- Bottom panel of the electronics cabinet on a driverless truck. It closes the box and lets the cooling air out.
- Datum: the cabinet's centre line, seen from the operator's side.
- It fits inside a sheet shell, 766 between the side walls, and between the back plate and the door frame, 196 apart. It is joined to all of them.
- An 80 mm fan sits in the left wall, 90 above the floor. Its opening is 76 in diameter round a 32 mm hub.
- The units inside give off about 60 W and hang on the back plate. Nothing stands on the floor.
- Dry depot, some dust.
- 300 a year.

With nothing standing on it, the panel only closes the box and guides air. It is a flat 766 x 196 blank of 2 mm DC01, laser-cut and stitch-welded to the shell, the back and the door frame.

The air outlet sits at the far right, centred 280 mm from the middle, so air from the fan in the left wall has to cross most of the cabinet's width to leave. Facing down, it also keeps falling dust and drips out.

The outlet is seven slots, each 90 x 6 mm, at a pitch of 16. Together they open about 3,730 mm². The fan's own ring, between 76 and 32 mm, is also 3,730 mm², so the outlet is as open as the fan. Slots 6 mm wide keep fingers out, and the 10 mm webs between them keep the sheet stiff.

The model, in CadQuery:

```python
"""Cabinet floor."""

import cadquery as cq

BODY_FRONT = 412
SHEET, BACK_T = 2, 4
CABINET_HALF = 385
CABINET_REAR = 210
CABINET_DEPTH = BODY_FRONT - BACK_T - CABINET_REAR - SHEET

floor = cq.Workplane("XY").box(
    2 * (CABINET_HALF - SHEET), CABINET_DEPTH, SHEET, centered=(True, True, False)
)

# the fan's air leaves here
slots = (
    cq.Workplane("XY", origin=(280, 0, 0))
    .rarray(16, 1, 7, 1)
    .slot2D(90, 6, 90)
    .extrude(SHEET)
)

result = floor.cut(slots)
```
